One pin holds a whole pallet on the robot. Datum: joint plane x = 0 and the pin's axis, x toward the robot.

Behind the plane is the pallet's aluminium adapter, with a 25 mm seat 5.3 deep. An M12 screw comes through it, its tip at x = 15. In front, a ring centres the pin by a cone, 40.03 mm across at x = 0 and narrowing 7° a side to x = 5. The socket beyond is 38 mm wide and 35.3 mm deep, with 8 mm corners at the bottom.

Two slides grip from opposite sides. Their noses reach in to 14.8 mm from the axis and withdraw to 18.26 mm. The gripping flats lean 8°, meet x = 23.2 at 16 mm from the axis, and pull the pin toward the robot.

The pull is 27.3 kN, at two spots only. The robot may arrive 0.5 mm off centre. Chips, coolant, a million changes; 500 pins a year.

The load comes on two small spots, again and again, so the pin is 420 stainless: turned, hardened, and ground where it locates or is gripped.

From the adapter outward it has a 24.99 mm spigot, 5 mm long; a cone of 40 mm at the joint plane; a neck; and a 36 mm head. The withdrawn noses clear the head by 0.26 mm. Its 8 mm end radius leads it into the socket and past the noses when the robot is off centre, and fits the socket's corners.

The neck is 24 mm, 2.8 mm inside the noses' tips. Around the M12 hole that leaves 339 mm², so the mean stress is 80 MPa. The two-spot load bends the head and raises the root to an estimated 640 to 900 MPa, still to be tested, hence the 3 mm root radii.

The gripped flank has the slides' 8°, so they bear along its width. The M12 thread runs through, and the screw holds 20 mm of it.

The part in CadQuery (millimetres):

```python
"""Clamping pin, turned about z. Here z is the brief's x: 0 at the joint plane, and up toward the robot."""

from math import radians, tan
import cadquery as cq

LEAD = 0.5  # lead-in chamfer of seats and spigots
PIN_D, PIN_L, TAPER_ANGLE, TAPER_L = 40, 35, 7, 5  # the tapers of pin and ring are ground to a gauge, within 0.004 of their diameter at the coupling plane
NECK_D, NECK_START, NECK_END, NECK_R = 24, 17, 22.6, 3  # a wide root, as the noses load it at two spots
HEAD_D, HEAD_R, WEDGE_ANGLE = 36, 8, 8  # a self-locking wedge, ground to a gauge, within 0.01 of its place from the shoulder
SPIGOT_D, SPIGOT_L, SPIGOT_PLAY = 25, 5, 0.01
PIN_RECESS_D, PIN_RECESS_L = 18, 7
RELIEF_W, RELIEF, ROOT_R = 1.5, 0.3, 0.5  # grinding reliefs, and the roots of hardened shoulders and loaded pockets
TAPER_SLOPE, WEDGE_SLOPE = tan(radians(TAPER_ANGLE)), tan(radians(WEDGE_ANGLE))


def wedge_x(radius):
    """Where the wedge face of the pin's groove lies at this radius."""
    return NECK_END + (radius - NECK_D / 2) * WEDGE_SLOPE


def taper_r(z):
    return PIN_D / 2 - z * TAPER_SLOPE


def circle_at(radius, z):
    """Picks the circular edge of this radius at this height."""
    return lambda e: e.geomType() == "CIRCLE" and abs(e.radius() - radius) < 1e-3 and abs(e.Center().z - z) < 1e-3


spigot = (SPIGOT_D - SPIGOT_PLAY) / 2
pin = (
    cq.Workplane("XZ")
    .polyline([
        (0, -SPIGOT_L), (spigot - LEAD, -SPIGOT_L), (spigot, LEAD - SPIGOT_L),
        (spigot, -RELIEF_W), (spigot - RELIEF, -RELIEF_W), (spigot - RELIEF, 0), (taper_r(0), 0),
        (taper_r(TAPER_L), TAPER_L), (NECK_D / 2, NECK_START), (NECK_D / 2, NECK_END),
        (HEAD_D / 2, wedge_x(HEAD_D / 2)), (HEAD_D / 2, PIN_L), (PIN_RECESS_D / 2, PIN_L),
        (PIN_RECESS_D / 2, PIN_L - PIN_RECESS_L), (0, PIN_L - PIN_RECESS_L),
    ])
    .close()
    .revolve(360, (0, 0, 0), (0, 1, 0))
)
pin = pin.edges().filter(circle_at(NECK_D / 2, NECK_START)).fillet(NECK_R)
pin = pin.edges().filter(circle_at(NECK_D / 2, NECK_END)).fillet(NECK_R)
pin = pin.edges().filter(circle_at(HEAD_D / 2, PIN_L)).fillet(HEAD_R)
pin = pin.edges().filter(circle_at(PIN_RECESS_D / 2, PIN_L - PIN_RECESS_L)).fillet(ROOT_R)
pin = pin.faces("<Z").workplane(origin=(0, 0, 0)).hole(12)  # M12 through

result = pin
```
